Four leads leave a stage's carriage by dipping under a fixed cover's edge and rising again behind it. This part guides them, so that they never touch the cover as the carriage moves. Mm; x outward from the near face of the cable clamp before it, y across from the middle, z up from the pocket's floor.
- Leads: 4.25, 6, 6 and 3.3 in diameter at y −13.5, −4.5, 4.5 and 13.5. They start on the floor and leave at x 89 with their centres at z 26.75. The 6 mm motor lead needs 30 inside its first bend.
- Pocket: 38 wide, ending at x 82 with 6 mm corner radii. A cross recess, 12.6 × 56.6, is centred on x 34, with M3 threads at y ±23.
- Cover: underside at z 14.8 as far as x 55.3, then z 21 as far as x 61.5.
- Table: underside at z 30.
- The leads are already in place, plugs fitted.
- 60 a year.

The leads are there first, so the duct must go on from above. Its four grooves are open below, and it is pressed down over the leads like a lid.

Each groove is 0.4 mm wider than its lead and has a curved roof that sets the S-bend. The first curve has a 29.8 mm radius at the roof, which gives the motor lead its 30 mm with 0.2 mm of play.

At the outer end the grooves are about 28 mm deep, and the narrowest is only 3.7 mm wide. A cutter that thin and long would bend, and a mould doesn't pay for 60 a year. Printing in nylon powder makes the curves directly, and loose powder falls out of the open side.

The top follows the cover: flat at z 13.5, 1.3 mm below it, then up at 45° round its edge to z 29.5, 0.5 mm under the table. The body stops at x 76, short of the pocket's round corners. A crossbar, 12 × 56 mm, drops into the recess and takes two M3 screws.

The model, in build123d:

```python
"""Lead duct. Is pressed down over the leads; its grooves set their bends and keep them from the cover's edge.

Drawn where it sits in the stage: the cable clamp's near face is at x 191, the pocket's floor at z 75.
"""

from math import acos, sin, tan
from build123d import *

def row(n, pitch):
    """n places about zero."""
    return [(k - (n - 1) / 2) * pitch for k in range(n)]


CLEAR = {3: 3.4, 4: 4.5, 5: 5.5, 6: 6.6}
CBORE = {3: (6.5, 3.5), 4: (8, 5), 5: (10, 7), 6: (11, 6)}
WIDTH = 560
HEIGHT = 120
EDGE = WIDTH / 2
TABLE_T = 15
TABLE_Z = HEIGHT - TABLE_T
SADDLE_TOP = 89
LEAD_D = 6  # the thickest
LEADS = dict(zip(("encoder", "motor", "air", "hall"), zip(row(4, 9), (4.25, LEAD_D, LEAD_D, 3.3))))  # y, diameter
DUCT_END, DUCT_W, DUCT_Z, DUCT_R = 273, 38, 75, 6
EXIT_W = 6.5
COMB_X = 185
COMB_W = 12
COMB_L = 56
COMB_H = 13
COMB_R = 3
COMB_YS = row(2, 46)
COMB_PLAY = 0.3
COMB_SEAT = COMB_H - CBORE[3][1]
EXIT_Z = TABLE_Z - EXIT_W / 2
RISE_R, HOSE_R, RISE_END = 33, 21, EDGE + 2  # the leads rise in two arcs, under the cover's edge and out below the table; the roof's crest is tighter, for the air hose
HOOD_X, HOOD_KNEE, HOOD_END, HOOD_GAP, LEAD_PLAY = 225, 247.5, DUCT_END - DUCT_R, 0.5, 0.2  # the lead duct passes the cover by 1.3 or more


def counterbored(m, depth=None):
    """A cap screw's seat at the current locations."""
    CounterBoreHole(CLEAR[m] / 2, CBORE[m][0] / 2, depth or CBORE[m][1])


def rise(d, above=0):
    """The two corners (x, z) of a lead's way from the pocket's floor to the exit, or of a line above that way."""
    angle = acos(1 - (EXIT_Z - DUCT_Z - d / 2) / (2 * RISE_R))
    start, half = RISE_END - 2 * RISE_R * sin(angle), tan(angle / 2)
    return [(start + (RISE_R - above) * half, DUCT_Z + d / 2 + above), (RISE_END - (RISE_R + above) * half, EXIT_Z + above)]


roof = LEAD_D / 2 + LEAD_PLAY
foot, crest = rise(LEAD_D, roof)
back, low, high = COMB_X + COMB_W / 2 + HOOD_GAP, SADDLE_TOP - HOOD_GAP, TABLE_Z - HOOD_GAP
with BuildPart() as duct:
    with BuildSketch(Plane.XZ):
        Polygon((back, DUCT_Z), (HOOD_END, DUCT_Z), (HOOD_END, high), (HOOD_KNEE + high - low, high), (HOOD_KNEE, low), (back, low), align=None)
    extrude(amount=DUCT_W / 2 - COMB_PLAY, both=True)
    with BuildSketch(Plane.XY.offset(DUCT_Z)):
        with Locations((HOOD_X, 0)):
            RectangleRounded(COMB_W, COMB_L, COMB_R)
    extrude(amount=low - DUCT_Z)
    for y, d in LEADS.values():
        with BuildSketch(Plane.XZ.offset(-y)):
            with BuildLine():
                top = FilletPolyline((back, foot[1]), foot, crest, (RISE_END, crest[1]), radius=[RISE_R - roof, HOSE_R + roof])
                Polyline(top @ 1, (RISE_END, DUCT_Z), (back, DUCT_Z), top @ 0)
            make_face()
        extrude(amount=d / 2 + LEAD_PLAY, both=True, mode=Mode.SUBTRACT)
    with Locations([(HOOD_X, y, low) for y in COMB_YS]):
        counterbored(3, low - DUCT_Z - COMB_SEAT)

result = duct.part
```
